Background: a driverless greenhouse robot follows a magnetic tape on the floor. One sensor near each end reads the tape, and this part holds it below the frame.

Requirements, with heights from the floor:
- It hangs from the upright face of a steel frame tube that spans 205 to 235 mm.
- The sensor is 170 mm wide, 40 high and 30 thick, and weighs 300 g. Two M5 × 35 screws pass through it from the free side, 50 mm apart and 76 mm above the floor.
- Nothing may hang lower than 52 mm.
- It should survive a 100 N knock on the sensor, forward or backward.
- The area is wet, and there is no room for a spanner behind the sensor.
- Yearly need: 40.

A flat plate is enough, because the tube's face and the sensor's back are parallel. It is laser-cut from 5 mm S235, 76 mm wide and 167 mm high.

The top edge ends at 228 mm, so the plate overlaps the tube by 23 mm and leaves a ledge of 7 mm for the upper weld. The lower edge is at 61 mm, above the sensor's own underside at 56 mm.

A 100 N knock acts 129 mm below the tube: 12.9 N m on a section modulus of 317 mm³, or 41 MPa.

The two holes are tapped M5 in the plate itself, so no nut has to be held behind it. The screws reach 5 mm past the sensor, which uses the plate's full thickness.

The model, in FreeCAD:

```python
"""Sensor tab. Hangs a guide sensor from a cross tube; its origin is level with the sensor's screws."""

import FreeCAD as App
import Part
from FreeCAD import Vector

SILL_Z = 220
GUIDE_Z = 76
GUIDE_SCREWS = 50
TAB_T = 5

width = GUIDE_SCREWS + 26
top = SILL_Z + 8 - GUIDE_Z

plate = Part.makeBox(TAB_T, width, top + 15, Vector(-TAB_T / 2, -width / 2, -15))
holes = [
    Part.makeCylinder(2.5, TAB_T + 2, Vector(-TAB_T / 2 - 1, y, 0), Vector(1, 0, 0))  # M5
    for y in (-GUIDE_SCREWS / 2, GUIDE_SCREWS / 2)
]

result = plate.cut(holes)
Part.show(result)
```
